The front half of a two-part roller needs a wall toward the centre joint, 500 a year. It closes the engine bay and carries the 13 kg cooler. Datum: ground under the joint, y forward.

- Side plates end at y 267, outer faces at x ±291. Rails inside take M10 at y 241, heights 457, 603, 814. Deck lugs (M10, height 592) follow your shape.
- Cooler: M8 at x ±158, heights 752 and 1148. Its cores span x ±140, heights 770 to 972 and 992 to 1130.
- Steering cylinders swing out to x ±220 below height 545. Hoses pass within x ±75 up to 728.
- The rear half's wall is 110 wide at y −42 and slants back to x ±291 at y −178. Steering: 30° each way.
- A transport lock pulls lengthwise with 10.7 kN at x −262, height 682. Its lug, a 10 × 45 flat bar, is welded to your wall.
- Hood above: 1087 at the sides, 1246 at the nose. It lies on a rest inside each side, held by M6 at y 189 and 211, height 1064. A latch on each side takes two M5, 20 apart at height 987.

Steering and the lock shape the plan. The sides slant in from (291, 156) to a nose 410 wide at y 48, which leaves room beside the nose for the lock and the hood's latches. At 30° the nose's corner still stands about 57 from the rear wall. The nose stays that wide because the cooler's bolts are 316 apart.

It is one 6 mm S235 plate, laser-cut and bent four times. The bends stiffen it without a welded frame, and it bolts on, so the engine bay can be opened.

Below 557 the middle is open out to about x ±237 for the cylinders, with a notch 190 wide up to 735 for the hoses. Two windows match the cooler's cores, and a 20 mm bar stays between them.

The lock's pull lands on the slanted face, 29 inside the flank and near its bend. Holes for the hood's latches are drilled in a jig after bending, since bending tolerance would shift them.

The model, in build123d:

```python
"""Front bulkhead."""

import math
from build123d import *

DOWN = (Align.CENTER, Align.CENTER, Align.MAX)
CLEAR = {3: 3.4, 4: 4.5, 5: 5.5, 6: 6.6, 8: 9, 10: 11, 12: 13.5, 16: 17.5}  # clearance holes
FRONT, REAR, SIDES = 1, -1, (1, -1)
HALF = 291  # to the outside of a side plate; 601 over the bolt heads
END = 990  # from the joint to either end
SEAM = {FRONT: 267, REAR: 258}  # where side plate and bulkhead meet
SLANT = {FRONT: ((HALF, 156), (205, 48)), REAR: ((HALF, 178), (55, 42))}  # the bulkheads' slanted faces, side to nose
PLATE = 6
PLATE_BEND = 8
WAIST = {FRONT: [(END, 624), (826, 624), (781, 746), (660, 783), (535, 810), (400, 832), (SEAM[FRONT], 847)],
         REAR: [(END, 734), (538, 734), (417, 861), (SEAM[REAR], 861)]}
BULKHEAD_TOP = {FRONT: [(245, 1083), (88, 1083), (88, 1184), (64, 1242)],
                REAR: [(242, 1083), (126, 1083), (126, 1184), (98, 1244)]}
BULKHEAD_Z, CYLINDER_WAY, HOSE_WAY = 406, (86, 557), (95, 735)  # lower edge; width of slanted face left beside the cut-out, and the cut-out's top; half-width and top of its notch
FLANK_BOLTS = [(241, 457), (241, 603), (241, 814)]
SLANT_BOLTS = [(38, 592), (98, 592)]  # along the slanted face, and height
REST_Y, REST_Z, REST_BOLTS = {FRONT: 200, REAR: 217}, 1064, (-11, 11)
GRILLE_BOLTS = [(s * 158, z) for s in SIDES for z in (752, 1148)]
AIR_HALF, AIR_Z = 140, [(770, 972), (992, 1130)]
EYE_BOLTS = [(s * 20, z) for s in SIDES for z in (1140, 1205)]
LOCK_Y = {FRONT: 76, REAR: 124}
LOCK_Z = 682
LOCK_LENGTH = LOCK_Y[FRONT] + LOCK_Y[REAR]
LOCK_FOOT_S = 36
LOCK_BOLT_S = 27
LOCK_BOLT_Z = 40
LATCH_S = {FRONT: 48, REAR: 60}
LATCH_SCREWS = [(-10, 987), (10, 987)]


def mirrored(points):
    """A half outline or hole pattern with its other half, about x = 0."""
    return [*points, *[(-x, y) for x, y in points[::-1] if x]]


def at(point, way=(0, 0, 1)):
    """A place whose z looks along way."""
    return Plane(origin=point, z_dir=way).location


def bore(d, depth, places):
    """Flat-ended or through holes, from each place down its z."""
    with Locations(*places):
        Cylinder(d / 2, depth, align=DOWN, mode=Mode.SUBTRACT)


def round_off(sketch, radius, *points):
    for point in points:
        fillet(sketch.vertices().sort_by_distance((*tuple(point)[:2], 0))[0], radius)


def left_of(path, distance):
    """The path moved to its left."""
    path = [Vector(p) for p in path]
    lefts = [Vector(a.Y - b.Y, b.X - a.X).normalized() for a, b in zip(path, path[1:])]
    moved = [p + (a + b) * (distance / (1 + a.dot(b))) for p, a, b in zip(path, [lefts[0], *lefts], [*lefts, lefts[-1]])]
    return [(p.X, p.Y) for p in moved]


def folded(path, thick, radius, z0, z1):
    """A brake-formed plate whose bends run along z; the metal lies left of the path."""
    back = left_of(path, thick)
    with BuildSketch(Plane.XY.offset(z0)) as section:
        Polygon(*path, *back[::-1], align=None)
        for a, b, c, behind in zip(path, path[1:], path[2:], back[1:]):
            turns_left = (Vector(b) - Vector(a)).cross(Vector(c) - Vector(b)).Z > 0
            round_off(section, radius + thick * turns_left, b)
            round_off(section, radius + thick * (not turns_left), behind)
    extrude(section.sketch, amount=z1 - z0)


def facet(a, b):
    """One flat of a folded plate: x from a toward b, y along the bends, z out of the metal."""
    way = (Vector(b) - Vector(a)).normalized()
    return Plane(origin=a, x_dir=way, z_dir=(way.Y, -way.X, 0))


def cut_out(plane, outline, depth, radius=0, corners=()):
    """Cuts an outline away, that deep to either side of the plane."""
    with BuildSketch(plane) as window:
        Polygon(*outline, align=None)
        round_off(window, radius, *[outline[k] for k in corners])
    extrude(window.sketch, amount=depth, both=True, mode=Mode.SUBTRACT)


def box_outline(xs, ys):
    return [(xs[0], ys[0]), (xs[1], ys[0]), (xs[1], ys[1]), (xs[0], ys[1])]


def bulkhead_path(half):
    return mirrored([*SLANT[half][::-1], (HALF, SEAM[half] - 0.5)][::-1])[::-1]


def slant(half, side, along):
    """A place on a bulkhead's slanted face, so far from its side: y up from the ground, z outward."""
    (x0, y0), (x1, y1) = SLANT[half]
    a, b = (side * x0, y0), (side * x1, y1)
    return Location(facet(*[b, a][::side])) * Pos((math.dist(a, b) - along) if side > 0 else along, 0)


def nose(half, x, z):
    """A place on a bulkhead's nose: y up, z toward the joint."""
    return Location(Plane.XZ.offset(-SLANT[half][1][1])) * Pos(x, z)


LOCK_LUGS = {FRONT: [LOCK_Z], REAR: [LOCK_Z, LOCK_Z + LOCK_LENGTH]}


def lock_foot(z):
    """On the rear bulkhead's left slanted face, z outward."""
    return slant(REAR, 1, LOCK_FOOT_S) * Pos(0, z)


LOCK_BOLTS = [(LOCK_FOOT_S - LOCK_BOLT_S, s * LOCK_BOLT_Z) for s in SIDES]
half = FRONT

(x0, y0), (x1, y1) = SLANT[half]
run, top = math.dist(*SLANT[half]), BULKHEAD_TOP[half]
along = lambda y: (y0 - y + PLATE * (x0 - x1) / run) * run / (y0 - y1)  # of the edge whose inner corner lies at y
face = Plane(slant(half, -1, 0))
with BuildPart() as wall:
    folded(bulkhead_path(half), PLATE, PLATE_BEND, BULKHEAD_Z, top[-1][1])
    split(bisect_by=Plane.YZ, keep=Keep.BOTTOM)
    cut_out(Plane.YZ.offset(-HALF), [(SEAM[half], WAIST[half][-1][1]), (SEAM[half], 1300), (y0 + 10, 1300), (y0 + 10, top[0][1]), top[0]], 10)
    cut_out(Plane.YZ.offset(-HALF), [(SEAM[half] - 24, BULKHEAD_Z), (SEAM[half], BULKHEAD_Z), (SEAM[half], BULKHEAD_Z + 34)], 10)
    edge = [(along(y), z) for y, z in top[1:]]
    cut_out(face, [(-60, top[0][1]), *edge, (edge[-1][0], 1300), (-60, 1300)], 40)
    cut_out(face, box_outline((CYLINDER_WAY[0], 500), (BULKHEAD_Z - 5, CYLINDER_WAY[1])), 250, 20, [3])
    if half == REAR:
        cut_out(face, box_outline((run * (x0 - HOSE_WAY[0]) / (x0 - x1), 500), (BULKHEAD_Z, HOSE_WAY[1])), 100, 16, [3])
    else:
        cut_out(Plane(nose(half, 0, 0)), box_outline((-HOSE_WAY[0], 10), (BULKHEAD_Z, HOSE_WAY[1])), 10, 16, [3])
    bore(CLEAR[10], PLATE, [at((-HALF, y, z), (-1, 0, 0)) for y, z in FLANK_BOLTS] + [slant(half, -1, s) * Pos(0, z) for s, z in SLANT_BOLTS])
    bore(CLEAR[6], PLATE, [at((-HALF, REST_Y[half] + y, REST_Z), (-1, 0, 0)) for y in REST_BOLTS])
    bore(5, PLATE, [slant(half, -1, LATCH_S[half]) * Pos(*screw) for screw in LATCH_SCREWS])
    mirror(about=Plane.YZ)
    if half == REAR:
        bore(CLEAR[12], PLATE, [nose(half, *bolt) for bolt in EYE_BOLTS])
        bore(CLEAR[10], PLATE, [lock_foot(z) * Pos(*bolt) for z in LOCK_LUGS[half] for bolt in LOCK_BOLTS])
    else:
        bore(CLEAR[8], PLATE, [nose(half, *bolt) for bolt in GRILLE_BOLTS])
        for zs in AIR_Z:
            cut_out(Plane(nose(half, 0, 0)), box_outline((-AIR_HALF, AIR_HALF), zs), 10, 10, range(4))

result = wall.part
```
